Between a linear stage's body and its stepper motor sits this plate, which centres the motor on the guide, holds the home sensor and stops the carriage with up to 240 N. From the motor's axis, the motor is 42.3 mm square with a 22 mm pilot and M3 threads 4.5 mm deep at (±15.5, ±15.5); the body, whose underside lies at −22, has M3 threads at (±28.5, −18) and (±28.5, +0.5), and 4 mm guide rods projecting 3.5 mm at (±24.7, −5); the carriage strikes with a flat end 65 mm wide, from 5.5 to 14 mm above the axis, in which a magnet sits at (19.2, 8.4). The sensor board, 13 × 7.2 × 0.8 mm and centred at (23.2, 8.4), must come within about 1 mm of that end, with its leads leaving beside the motor; 450 a year, for clean indoor use.

No bearing sits here, so 6.35 mm of milled 6061 is enough. The 22 mm pilot bore and the sockets for the guide rods, one round and one slotted, are cut in one set-up from the inner face. That puts the motor in line with the guide.

The carriage strikes the inner face, so the motor's button heads are sunk 2.35 mm into it. This leaves 4 mm under each head, and an M3 × 8 enters the motor by 4 mm of its 4.5. The screws into the body come from the motor's side, beyond its 42.3 mm square, and can be reached with the motor in place.

The sensor's pocket opens toward the motor and leaves a 1 mm wall in front of the board. It runs out past the motor's flank, where the leads escape. The plate is 43.5 mm high and covers the whole motor face. An upright groove, 7 mm wide, and two M2 threads in the top complete it.

CAD program (CadQuery, mm):

```python
"""Motor plate. z = 0 lies on the motor."""

import math
import cadquery as cq

PITCH = {1.6: 0.35, 2: 0.4, 2.5: 0.45, 3: 0.5, 4: 0.7, 6: 1.0, 13: 0.5}
CLEAR = {1.6: 1.8, 2: 2.4, 2.5: 2.9, 3: 3.4, 6: 6.6}
RUN_OUT = 3
LEAD_IN = 0.3
REAM_STOCK, REAM_SHORT = 0.2, 0.5  # a blind reamed hole is drilled this much smaller and deeper
M3_CBORE, M3_CBORE_DEEP = 6, 3.35
BUTTON_CBORE = 6.2
WIDTH = 65
GROOVE_LOW, GROOVE_HIGH, GROOVE_DEEP = 7.5, 16, 2
AXIS_H = 22
ROD_D, ROD_X, ROD_H = 4, 24.7, 17  # hardened shafting, h6
ROD_SOCKET = 4
ROD_SLOT_L = 5
ROD_SLOT_R = 1.6
END_SCREW_X, END_SCREW_H = 28.5, (4, 22.5)
TOP_THREAD = 4
MOTOR_PLATE_T, MOTOR_PLATE_H, MOTOR_TOP_X = 6.35, 43.5, 7.5
KEY_SLOT_W, KEY_SLOT_DEEP = 7, 3
MOTOR_CBORE_DEEP = 2.35
SENSOR_AT = (23.2, 8.4)
SENSOR_SIZE = (13, 7.2)
SENSOR_R = 1.5
SENSOR_WALL, SENSOR_PLAY = 1, 0.2
MOTOR_PITCH = 31
PILOT = 22

END_SCREWS = [(x, h - AXIS_H) for x in (-END_SCREW_X, END_SCREW_X) for h in END_SCREW_H]
DATUM_ROD, FREE_ROD = (ROD_X, ROD_H - AXIS_H), (-ROD_X, ROD_H - AXIS_H)


def both_sides(right):
    return right + [(-x, y) for x, y in reversed(right)]


SIDE_NOTCH = [(WIDTH / 2, GROOVE_LOW - 0.5 - AXIS_H), (WIDTH / 2 - GROOVE_DEEP, GROOVE_LOW + 1.5 - AXIS_H),
              (WIDTH / 2 - GROOVE_DEEP, GROOVE_HIGH - 1 - AXIS_H), (WIDTH / 2, GROOVE_HIGH + 1 - AXIS_H)]
SIDE_NOTCH_R = 2.5


def end_plate_outline(height):
    return both_sides([(WIDTH / 2, -AXIS_H), *SIDE_NOTCH, (WIDTH / 2, height - AXIS_H)])


def on_face(body, side):
    """A workplane on the top (">Z") or bottom ("<Z") face, above or below the axis; y is flipped on the bottom."""
    return body.faces(side).workplane(origin=(0, 0, 0))


def rounded_rect(length, width, radius):
    return cq.Sketch().rect(length, width).vertices().fillet(radius)


def blind_seat(d, deep):
    """A reamed bore with its lead-in that ends in its drill's point."""
    r = (d - REAM_STOCK) / 2
    bottom = -deep - REAM_SHORT
    return (
        cq.Workplane("XZ")
        .polyline([(0, 0), (d / 2 + LEAD_IN, 0), (d / 2, -LEAD_IN), (d / 2, -deep), (r, -deep),
                   (r, bottom), (0, bottom - r * math.tan(math.radians(20)))])
        .close()
        .revolve(360, (0, 0), (0, 1))
    )


plate = (
    cq.Workplane("XY")
    .polyline(end_plate_outline(MOTOR_PLATE_H))
    .close()
    .extrude(MOTOR_PLATE_T)
)
notch_x = WIDTH / 2 - GROOVE_DEEP + 0.5
plate = (
    plate.edges("|Z")
    .edges(cq.selectors.BoxSelector((-notch_x, SIDE_NOTCH[0][1], -1), (notch_x, SIDE_NOTCH[3][1], MOTOR_PLATE_T + 1)))
    .fillet(SIDE_NOTCH_R)
)
plate = on_face(plate, "<Z").cskHole(PILOT, PILOT + 2 * LEAD_IN, 90)

# An H7 hole on the datum rod and a slot on the other put an end plate's bore in line with the guide.
plate = plate.cut(blind_seat(ROD_D, ROD_SOCKET).translate((*DATUM_ROD, MOTOR_PLATE_T)))
plate = (
    on_face(plate, ">Z")
    .center(*FREE_ROD)
    .placeSketch(rounded_rect(ROD_SLOT_L, ROD_D, ROD_SLOT_R))
    .cutBlind(-ROD_SOCKET)
)

plate = (
    on_face(plate, "<Z")
    .pushPoints([(x, -y) for x, y in END_SCREWS])
    .cboreHole(CLEAR[3], M3_CBORE, M3_CBORE_DEEP)
)
plate = (
    on_face(plate, ">Z")
    .rarray(MOTOR_PITCH, MOTOR_PITCH, 2, 2)
    .cboreHole(CLEAR[3], BUTTON_CBORE, MOTOR_CBORE_DEEP)
)
plate = (
    on_face(plate, ">Z")
    .center(0, MOTOR_PLATE_H / 2)
    .rect(KEY_SLOT_W, MOTOR_PLATE_H)
    .cutBlind(-KEY_SLOT_DEEP)
)

# pocket for the home sensor
plate = (
    on_face(plate, "<Z")
    .center(SENSOR_AT[0], -SENSOR_AT[1])
    .placeSketch(rounded_rect(*[s + 2 * SENSOR_PLAY for s in SENSOR_SIZE], SENSOR_R + SENSOR_PLAY))
    .cutBlind(-(MOTOR_PLATE_T - SENSOR_WALL))
)

# blind M2 threads in the top edge, each with its tap drill's run-out
for d, deep in [(2, TOP_THREAD), (2 - PITCH[2], TOP_THREAD + RUN_OUT * PITCH[2])]:
    plate = (
        plate.faces(">Y")
        .workplane(origin=(0, MOTOR_PLATE_H - AXIS_H, MOTOR_PLATE_T / 2))
        .pushPoints([(-MOTOR_TOP_X, 0), (MOTOR_TOP_X, 0)])
        .hole(d, deep)
    )

result = plate
```
